An idler sprocket tightens the chain that joins a robot's lifting screws, and its foot, 200 a year, must slide on the base plate and then stay put. From the idler's axis, the base plate (4.8 mm thick) has slots at y = ±50 for M6 x 20 screws from below, allowing 8 mm of travel each way along x; the idler's M12 screw comes down from above and ends 3 mm over the base plate. An M8 draw screw pulls toward -x along y = -28, 7.9 mm above the base plate, and reaches at most 25 mm into the foot. If the lift is driven onto its stop, the chain pulls the idler with 4 kN, 72 mm above the base plate, at 45° between +x and -y.

Tipping decides the width. Across the plate, 4 kN × cos 45° × 72 mm is about 204 Nm. With 20 mm from the screw line to the edge, the two M6 screws share 10.2 kN, or 5.1 kN each. The pull along the plate adds about 1.8 kN to one of them, which it bears. So the plate is 40 mm wide and 124 mm long.

Its thickness comes from the threads. In 15.88 mm, the M12 screw has about 12.7 mm of engagement, and the M6 screws fill 15 mm without standing out on top. Plain S235 is strong enough at these depths. It is laser-cut, tapped and zinc plated.

The draw screw enters the edge at mid-thickness. Its thread is 26 mm deep, so the screw does not bottom when the plate is drawn fully back. At y = -28 it passes between the M12 and M6 holes.

The model, in CadQuery:

```python
"""Tensioner plate."""

import cadquery as cq

PLATE_16 = 15.88
PITCH = {3: 0.5, 4: 0.7, 5: 0.8, 6: 1, 8: 1.25, 10: 1.5, 12: 1.75}
IDLER_AT = (62, -60)
TENSIONER = (40, 124, PLATE_16)
TENSIONER_HOLES = [(0, -50), (0, 50)]
DRAW_Y = -88
DRAW_THREAD = (8, 26)


def blind_threads(body, points, size, depth, face):
    """Tapped holes in that plane, drilled three pitches deeper than the thread."""
    return (
        body.copyWorkplane(cq.Workplane(face))
        .pushPoints(points)
        .hole(size, depth)
        .pushPoints(points)
        .hole(round(size - PITCH[size] + 0.01, 1), depth + 3 * PITCH[size])
    )


plate = (
    cq.Workplane("XY")
    .box(*TENSIONER, centered=(True, True, False))
    .edges("|Z")
    .fillet(6)
    .faces(">Z")
    .workplane(origin=(0, 0, 0))
    .pushPoints([(0, 0)])
    .hole(12)
    .pushPoints(TENSIONER_HOLES)
    .hole(6)
)
draw_face = cq.Plane(
    origin=(-TENSIONER[0] / 2, DRAW_Y - IDLER_AT[1], TENSIONER[2] / 2),
    xDir=(0, 1, 0),
    normal=(-1, 0, 0),
)
plate = blind_threads(plate, [(0, 0)], *DRAW_THREAD, draw_face)

result = plate
```
